- Leads filtered return oil from a hole in the tank's wall to a place below the oil's surface, so that it doesn't foam, and away from the pumps' suction.
- Datum: centre of the 38 mm outlet hole, on the wall's inner face.
- Tank: floor 700 mm below, top 88 mm above, opposite wall 1,008 mm away. One side wall is 92 mm to the left, and a baffle 580 mm to the right.
- Lowest oil level: 340 mm below the datum.
- Nearest suction mouth: in the same wall, 270 mm to the right and 500 mm below.
- Flow: up to 240 l/min of mineral oil at about 45 °C.
- The tank has no other support for it.
- 120 a year are needed.

Returning oil must enter below the surface and far from the suction. The pipe therefore runs 600 mm straight into the tank and then 540 mm down. Its mouth is 200 mm under the lowest oil level and 160 mm above the floor. It lies about 660 mm from the nearest suction mouth.

I bend it from one length of S235 tube, 42 x 3 mm. A single bend of 125 mm radius, three diameters, needs no welded elbow. At 240 l/min the 36 mm bore gives 3.9 m/s.

The pipe is welded to the wall at one end and hangs free. With its oil it weighs about 4 kg. Even with all of that at the far end, 40 N × 600 mm / 3,350 mm³ = 7 N/mm² at the wall, so it needs no bracket. It stays unpainted inside the tank.

CAD program (OpenSCAD, mm):

```openscad
// Down pipe.

$fn = 192;

eps = 0.01;

RETURN_D = 42;
DOWN_PIPE_RUN = 600;
DOWN_PIPE_DROP = 540;  // it ends under the oil, away from the suction
DOWN_PIPE_R = 125;
DOWN_PIPE_WALL = 3;

// A round section led along -y and then down, bent to a radius; over lengthens both ends.
module strand(diameter, bend, over = 0) {
    translate([0, over, 0])
        rotate([90, 0, 0])
            cylinder(d = diameter, h = DOWN_PIPE_RUN - bend + over + eps);

    translate([0, bend - DOWN_PIPE_RUN, -bend])
        rotate([0, -90, 180])
            rotate_extrude(angle = 90)
                translate([bend, 0])
                    circle(d = diameter);

    translate([0, -DOWN_PIPE_RUN, -DOWN_PIPE_DROP - over])
        cylinder(d = diameter, h = DOWN_PIPE_DROP - bend + over + eps);
}

difference() {
    strand(RETURN_D, DOWN_PIPE_R);
    strand(RETURN_D - 2 * DOWN_PIPE_WALL, DOWN_PIPE_R, over = 1);
}
```
